The lowest slot in a tractor's front grille is there for a safety radar to look through. Behind it, under the radiator, an arm could reach the engine's fan. Design what closes that way.

Heights are from the deck's top, widths from the centre line. The slot runs from 62 to 122. A cross member below ends at 50. The radiator begins at 137, and its face has M6 threads at 149, at x = 0 and ±450. The bay is 1,190 wide, between posts that end 10 behind the radiator's face. Only 8 mm lies between the radiator's face and the grille's skin.

The radar's body is 84 wide and 54 high, centred at x = 200 and height 92, with its face 7 behind the radiator's. Its view, 150 degrees wide, must stay free. Allow for a hand pushing with 200 N, and for mud and hosing. One per tractor, 25 a year.

A flat plate hung from the radiator's own threads closes the gap without a frame. It spans the full 1,190 and reaches from 53 to 162 in height: 3 mm above the cross member, too little for a finger, and 25 over the radiator's face.

Thickness is set by the 8 mm behind the grille. Plate of 3 plus a 3.3 button head leaves 1.7; plate of 5 would push the heads into the skin. If 200 N acts at the lower edge, 96 mm below the screws, and about 200 mm of width shares it, the stress is near 65 MPa, well within S235. Under the radar's window only a strip 9 high is left, 110 long, and there the same push would bring 200 to 400 MPa, which is too much. But this strip lies below the slot, behind the grille's skin, where no hand can press on it.

The radar looks through a window of 110 × 60. That leaves 13 beside its body and 3 above and below, and the body itself blocks an arm. From the middle of the radar's face, 10 behind the plate's front, the window is open over 159 degrees; aerials up to 17 to either side of that middle keep their full 150. Whether this radar's aerials lie within that is still to be read from its maker's drawing, before the plate is cut; if they reach further out, the window must be wider.

Three 7.5 holes give the M6 screws room for lining up. The plate is laser-cut, and the edges a hand meets are broken by 0.3. Then it is painted, against mud and hosing.

CAD program (OpenSCAD, mm):

```openscad
// Nose guard. z counts from the ground, with the deck's top at 1338; y points out through the grille.

$fn = 96;

DECK_Z = 1330;
DECK_T = 8;
DECK = DECK_Z + DECK_T;
POD_X = 645;
SLOT_H = 60;
SLOT_Z = 1400;
WALL_T = 3;
TUBE = 50;
BEARER_H = 50;
PANEL_SCREW_XS = [-450, 0, 450];
RADIATOR_LOW = 1475;
RADIATOR_FACE = 1720;
END_RADAR_X = 200;
RADAR_Z = SLOT_Z + SLOT_H / 2;
GUARD_ZS = [DECK + BEARER_H + 3, RADIATOR_LOW + 25];
GUARD_SCREW_Z = RADIATOR_LOW + 12;
RADAR_WINDOW = 110;
PANEL_HOLE = 7.5;  // leaves a panel room to be lined up on its M6 screws
EDGE_BREAK = 0.3;  // cut edges that a hand meets are broken; the screw holes are covered
CORNER_R = 6;
eps = 0.01;

function both(size, middle = 0) = [middle - size, middle + size];

// Hulls the children, set at the centres of a rectangle's rounded corners.
module rounded(xs, ys, radius) {
    hull()
        for (x = [xs[0] + radius, xs[1] - radius], y = [ys[0] + radius, ys[1] - radius])
            translate([x, y, 0]) children();
}

// A sheet with its outline chamfered on both sides.
module sheet(xs, ys, t, radius, edge) {
    rounded(xs, ys, radius) {
        cylinder(r = radius - edge, h = t);
        translate([0, 0, edge]) cylinder(r = radius, h = t - 2 * edge);
    }
}

// The cutter of an opening that is chamfered on both sides of the sheet.
module opening(xs, ys, t, radius, edge) {
    flare = edge + eps;
    rounded(xs, ys, radius)
        translate([0, 0, -eps]) cylinder(r = radius, h = t + 2 * eps);
    rounded(xs, ys, radius)
        translate([0, 0, -eps]) cylinder(r1 = radius + flare, r2 = radius, h = flare);
    rounded(xs, ys, radius)
        translate([0, 0, t - edge]) cylinder(r1 = radius, r2 = radius + flare, h = flare);
}

// It hangs from the radiator's frame to just above the cross member; the radar looks through a window.
module guard_plate() {
    translate([0, RADIATOR_FACE + WALL_T, 0])
        rotate([90, 0, 0])
            difference() {
                sheet(both(POD_X - TUBE), GUARD_ZS, WALL_T, CORNER_R, EDGE_BREAK);
                opening(both(RADAR_WINDOW / 2, END_RADAR_X), both(SLOT_H / 2, RADAR_Z), WALL_T, CORNER_R, EDGE_BREAK);
                for (x = PANEL_SCREW_XS)
                    translate([x, GUARD_SCREW_Z, -eps])
                        cylinder(d = PANEL_HOLE, h = WALL_T + 2 * eps);
            }
}

guard_plate();
```
